An air cylinder moves a small gripper slide through this plate, which ties the cylinder's joint to two guide rods. Datum: midway between the rods, on the front face.

- Rods: 6 mm, hardened, at (±33, 0), entering from the front. Each has an M3 thread in its end, and tapers to 5.4 mm over the last 0.7 mm.
- Joint: a 32 mm round flange on the front face, centred at (0, 27), with M3 threads at (0, 15) and (±10.4, 33).
- Cylinder force: 86 N pulling forward, 100 N pushing back, at (0, 27).
- A urethane stop, 8 mm in diameter, meets the front face at (0, 0) each stroke.
- The rods' fit in the plate must carry the moment from the 27 mm offset; the end screws should see only tension.
- Width limit 92 mm. The plate moves at 300 mm/s, so it should be light.
- 30 a year.

The offset decides this plate. 100 N at 27 mm is 2.7 N m, or 1.35 N m at each rod. I let each rod enter 6 mm into an 8 mm plate, with 5.5 mm reamed to 6.02 mm. The seat's 0.3 mm lead-in and the rod's taper leave 5 mm in contact. The wall pressure is then about 6 × 1350 / (6 × 5²) = 54 MPa, which aluminium 6061-T6 carries. The 2 mm left behind the rod takes the M3 screw's head.

The outline follows the three load points: 80 mm wide across the rods, tapering to 24 mm at the top, 50 mm high in all.

The rear face is pocketed 5 mm deep between them. This saves mass and sinks the joint's screw heads, leaving a 3 mm floor under the joint and the stop. About 2.6 mm of wall stays between the pocket and each rod seat. Milling does the outline, pocket and seats, and 5.5 mm corner radii suit a stiff cutter.

The model, in CadQuery:

```python
"""Rear plate. The origin is midway between the rods on the rear face; the front face is at z = 8."""

import math
import cadquery as cq

CLEAR = {2: 2.4, 2.5: 2.9, 3: 3.4, 4: 4.5, 5: 5.5, 6: 6.6}
LEAD_IN = 0.3
EASY = 0.02
CYL_UP, ROD_Y, ROD_D = 27, 33, 6
PLATE_T = 8
PLATE_W = 80
REAR_OUTLINE = ((35, -7), (PLATE_W / 2, 0), (PLATE_W / 2, 23), (12, 43))
REAR_POCKET = ((22, -3.5), (36.5, 12), (36.5, 21), (11, 39.5))
REAR_POCKET_DEPTH = 5
REAR_POCKET_R = 5.5
ROD_SEAT_D = ROD_D + EASY
ROD_SEAT = 6
ROD_REAMED = 5.5
CUP_PCD = 24
SIDES = (-1, 1)


def mirrored(half):
    return [*half, *[(-x, y) for x, y in half[::-1]]]


ROD_PLACES = [(s * ROD_Y, 0) for s in SIDES]
CUP_SCREWS = [(CUP_PCD / 2 * math.sin(math.radians(a)), -CUP_PCD / 2 * math.cos(math.radians(a))) for a in (0, 120, 240)]


def rod_seats(body):
    return (
        body.faces(">Z").workplane(origin=(0, 0, PLATE_T))
        .pushPoints(ROD_PLACES).hole(CLEAR[3], PLATE_T)
        .pushPoints(ROD_PLACES).hole(ROD_D - 0.1, ROD_SEAT)
        .pushPoints(ROD_PLACES).hole(ROD_SEAT_D, ROD_REAMED)
        .faces(">Z").edges(cq.selectors.RadiusNthSelector(-1)).chamfer(LEAD_IN)
    )


pocket = (
    cq.Workplane("XY")
    .polyline(mirrored(REAR_POCKET)).close()
    .extrude(REAR_POCKET_DEPTH)
    .edges("|Z").fillet(REAR_POCKET_R)
)

plate = (
    cq.Workplane("XY")
    .polyline(mirrored(REAR_OUTLINE)).close()
    .pushPoints([(x, CYL_UP + y) for x, y in CUP_SCREWS]).circle(CLEAR[3] / 2)
    .extrude(PLATE_T)
    .cut(pocket)
)

result = rod_seats(plate)
```
